Grip is what this part is for: it is the running surface of a mower's driven wheel, on wet grass and banks of 15°. The wheel is a polypropylene drum, 42 wide, with a radius of 88 at its inner edge and 88.5 at its outer edge. The axle sits 105 above the ground, so the finished radius must be 105, and the tread may not be wider than the drum.

Each wheel carries about 27 N and can pull with 5 N m, forwards or backwards. The tread must not turn on the drum or come off it, and it should run quietly on paving. It lives outdoors all season. We need 120,000 a year.

Gluing on a separate ring at 120,000 a year is slow, and it could come loose. A TPE that bonds to polypropylene is moulded straight onto the drum instead.

A band about 6.5 thick carries lugs 10 high that dig into turf. There are 24 in each of two rows, with one row turned by half a pitch. A lug then meets the ground every 13.7 mm instead of every 27.5, which runs smoother on paving. The lugs are the same fore and aft, since the wheel pulls both ways.

They taper from about 8 at the root to 3.6 at the tip, so mud lets go. If one lug took the whole 48 N (5 N m at 105), its root would see 480 N mm on 230 mm³, about 2 MPa.

The mould parts between the rows, and each half draws its lugs off sideways.

CAD program (FreeCAD, mm):

```python
"""Tread."""

import math
import FreeCAD as App
import Part
from FreeCAD import Vector

WHEEL_R = 105
TREAD_R = 95
DRUM_R = 88.5
DRUM_TAPER = 0.5
WHEEL_W = 42
LUGS, LUG_ROOT, LUG_TIP = 24, 8, 3.6                    # in each of two staggered rows


def outline(grow, z):
    """The outline of a lug at height z that has grown, with its tip corners rounded."""
    slope = math.atan2((LUG_ROOT - LUG_TIP) / 2 + 0.5, WHEEL_R - TREAD_R + 2)
    r = 1 + grow
    centre_x = WHEEL_R - 1
    centre_y = LUG_TIP / 2 + math.tan(slope) - 1 / math.cos(slope)
    root_x = TREAD_R - 2 - grow
    root_y = LUG_TIP / 2 + (WHEEL_R - root_x) * math.tan(slope) + grow / math.cos(slope)
    sweep = math.pi / 2 - slope

    def tip(side, angle):
        return Vector(centre_x + r * math.cos(angle), side * (centre_y + r * math.sin(angle)), z)

    low, high = Vector(root_x, -root_y, z), Vector(root_x, root_y, z)
    return Part.Wire([
        Part.LineSegment(low, tip(-1, sweep)).toShape(),
        Part.Arc(tip(-1, sweep), tip(-1, sweep / 2), tip(-1, 0)).toShape(),
        Part.LineSegment(tip(-1, 0), tip(1, 0)).toShape(),
        Part.Arc(tip(1, 0), tip(1, sweep / 2), tip(1, sweep)).toShape(),
        Part.LineSegment(tip(1, sweep), high).toShape(),
        Part.LineSegment(high, low).toShape(),
    ])


middle = WHEEL_W / 2
axis = Vector(0, 0, 1)

# upper half of the drum with its row of lugs
drum = Part.makeCone(TREAD_R, TREAD_R - 0.4, middle, Vector(0, 0, middle))
drum = drum.makeFillet(1, [e for e in drum.Edges if e.CenterOfMass.z > WHEEL_W - 0.01])
lug = Part.makeLoft([outline(0, middle), outline(-0.3, WHEEL_W)], True, True)
row = drum.multiFuse([lug.rotated(Vector(0, 0, 0), axis, k * 360 / LUGS) for k in range(LUGS)]).removeSplitter()

# the lower half is the same, turned over and staggered by half a pitch
lower = row.rotated(Vector(0, 0, middle), Vector(1, 0, 0), 180).rotated(Vector(0, 0, 0), axis, 180 / LUGS)
tread = row.fuse(lower).removeSplitter()

bore = Part.makeCone(DRUM_R - DRUM_TAPER, DRUM_R, WHEEL_W)
result = tread.cut(bore)
Part.show(result)
```
